At a palletizing robot's elbow, two levelling linkages meet in this part, which passes the tool's level from one to the other. It swings on the elbow's shaft on two ball bearings of 40 x 68 x 15 mm. Positions count from the elbow's axis, widths from the robot's middle plane. The front link's pin is 168 ahead and 152 above, and that link's eye fills widths 96 to 138. The rear link's pin is 200 behind and 108 above, with its eye at 182 to 224. The bearings start at 143 and 188, and a cap with a 9 mm spigot closes the outer end. Each pin has a 22 mm pilot, 10 long, and an M10 screw. The front link pulls or pushes with 3.0 kN, the rear one with 1.7 kN. Pin positions must hold to 0.1 mm. Production is 400 a year.

Between the two eyes there are 44 mm, so the pin bosses are 40 mm thick with 2 mm of air on each side. The front pin is seated from the inner face and the rear one from the outer.

The links pull in different planes and tilt the part on its shaft. The hub is therefore 72 mm long and sets the bearings 45 mm apart between centres.

Three bars, 28 x 26 mm, join hub and bosses in an open triangle. The front link's 3.0 kN acts 43 mm beside the bars' middle plane and bends them with 129 N m. Even the top bar, which has a groove in each face, would see less than 90 MPa if it took all of this alone, so a filled plate would only add weight to the arm. Large blends lead the bars into hub and bosses.

Sand casting in ductile iron suits this flat shape, with draft both ways from the middle. A notch at the hub's outer end lets a blade lift the pressed cap.

The model, in CadQuery:

```python
"""Rocker."""

import math
import cadquery as cq

REAR_PIN, FRONT_PIN = (-200, 108), (168, 152)  # short sides of the two levelling parallelograms
DRAFT = 1.5
EDGE_BREAK = 0.5  # round the machined faces of castings
SEAT_FIT = 0.025
EYE_W = 42
EYE_LIP = 3
LINK_BEARING = (25, 52, 15)  # 6205-2RS
PIN_PILOT_D = 22
PIN_PILOT_L = 10
CAP_T = 8
CAP_SPIGOT = EYE_W - EYE_LIP - 2 * LINK_BEARING[2]
ROCKER_W, ROCKER_BAR, ROCKER_BAR_W, ROCKER_BOSS_R, ROCKER_HUB_R, ROCKER_HUB_L = 40, 28, 26, 32, 44, 72
ROCKER_RECESS, ROCKER_BLEND, ROCKER_NOTCH = (24, 6), 45, (-50, 38.5)  # the notch lets a blade under the hub's cap: angle, radius
ROCKER_BEARING = (40, 68, 15)  # 6008-2RS
ELBOW_LIP_D = 60


def seat_of(bearing):
    return bearing[1] - SEAT_FIT


def barrel(r, z0, z1, x=0, y=0):
    """A round boss across the parting at z = 0, with its machined ends chamfered."""
    slope = math.tan(math.radians(DRAFT))
    r0, r1 = r + z0 * slope - EDGE_BREAK, r - z1 * slope - EDGE_BREAK
    rise = EDGE_BREAK / (1 - slope)  # 45 degrees, down to the drafted side
    points = [(0, z0), (r0, z0), (r0 + rise, z0 + rise), (r, 0), (r1 + rise, z1 - rise), (r1, z1), (0, z1)]
    return cq.Workplane("XZ", origin=(x, y, 0)).polyline(points).close().revolve(360, (0, 0), (0, 1))


def bore(d, z0, z1, x=0, y=0):
    """A cylinder from z0 to z1."""
    return cq.Workplane("XY", origin=(x, y, z0)).circle(d / 2).extrude(z1 - z0)


def rocker_notch():
    (angle, r), top = ROCKER_NOTCH, ROCKER_HUB_L - ROCKER_W / 2
    return (
        cq.Workplane("XY", origin=(r + 5, 0, top - CAP_SPIGOT))
        .rect(10, 50)
        .extrude(CAP_SPIGOT + CAP_T, taper=-DRAFT)
        .rotate((0, 0, 0), (0, 0, 1), angle)
    )


def rocker_casting():
    """z = 0 is the middle of the bars."""
    corners = [(0, 0), FRONT_PIN, REAR_PIN]
    triangle = cq.Workplane("XY").polyline(corners).close()
    window = (
        cq.Sketch()
        .face(triangle.offset2D(-ROCKER_BAR / 2, "intersection").val())
        .circle(ROCKER_HUB_R - 1.5, mode="s")
        .vertices()
        .fillet(11)
    )
    # the bars blend into hub and bosses
    rim = (
        cq.Sketch()
        .face(cq.Workplane("XY").polyline(corners).close().offset2D(ROCKER_BAR / 2).val())
        .circle(ROCKER_HUB_R - 1.5)
        .push([FRONT_PIN, REAR_PIN])
        .circle(ROCKER_BOSS_R - 1.5)
        .reset()
        .clean()
        .edges("%LINE")
        .vertices()
        .fillet(ROCKER_BLEND)
    )
    bars = (
        cq.Workplane("XY")
        .placeSketch(rim)
        .extrude(ROCKER_BAR_W / 2, taper=3)
        .faces(">Z")
        .edges()
        .fillet(2)
        .mirror("XY", union=True)
    )
    opening = (
        cq.Workplane("XY")
        .placeSketch(window)
        .extrude(ROCKER_BAR_W / 2 + 1, taper=-3)
        .mirror("XY", union=True)
    )
    # a groove along the top bar
    a, b = REAR_PIN, FRONT_PIN
    groove = (
        cq.Workplane("XY", origin=((a[0] + b[0]) / 2, (a[1] + b[1]) / 2, -ROCKER_BAR_W / 2))
        .slot2D(math.dist(a, b) - 70, 14, math.degrees(math.atan2(b[1] - a[1], b[0] - a[0])))
        .extrude(8, taper=15)
    )
    body = bars.cut(opening).cut(groove).cut(groove.mirror("XY"))
    for pin in (FRONT_PIN, REAR_PIN):
        body = body.union(barrel(ROCKER_BOSS_R, -ROCKER_W / 2, ROCKER_W / 2, *pin))
    body = body.union(barrel(ROCKER_HUB_R, -ROCKER_W / 2, ROCKER_HUB_L - ROCKER_W / 2))
    return body.cut(rocker_notch())


low, top = -ROCKER_W / 2, ROCKER_HUB_L - ROCKER_W / 2

# the hub's bearing seat, and its lead-in
part = (
    rocker_casting()
    .cut(bore(ELBOW_LIP_D, low - 1, top))
    .cut(bore(seat_of(ROCKER_BEARING), low + EYE_LIP, top + 1))
    .faces(">Z")
    .edges("%CIRCLE")
    .edges(cq.selectors.RadiusNthSelector(0))
    .chamfer(0.5 + SEAT_FIT / 2)
)

# the seats of the pins: pilot bore and through hole
part = (
    part
    .cut(bore(PIN_PILOT_D, low, low + PIN_PILOT_L + 1, *FRONT_PIN))
    .cut(bore(10, low, -low + 1, *FRONT_PIN))
    .cut(bore(PIN_PILOT_D, -low, -low - PIN_PILOT_L - 1, *REAR_PIN))
    .cut(bore(10, -low, low - 1, *REAR_PIN))
    .cut(bore(ROCKER_RECESS[0], -low - ROCKER_RECESS[1], -low + 1, *FRONT_PIN))
)

# the chamfers at the mouths of the pilots, the recess and the elbow's lip
mouths = (PIN_PILOT_D / 2, ROCKER_RECESS[0] / 2, ELBOW_LIP_D / 2)
result = (
    part.edges("%CIRCLE")
    .filter(lambda e: abs(abs(e.Center().z) + low) < 1e-3 and round(e.radius(), 3) in mouths)
    .chamfer(0.5)
)
```
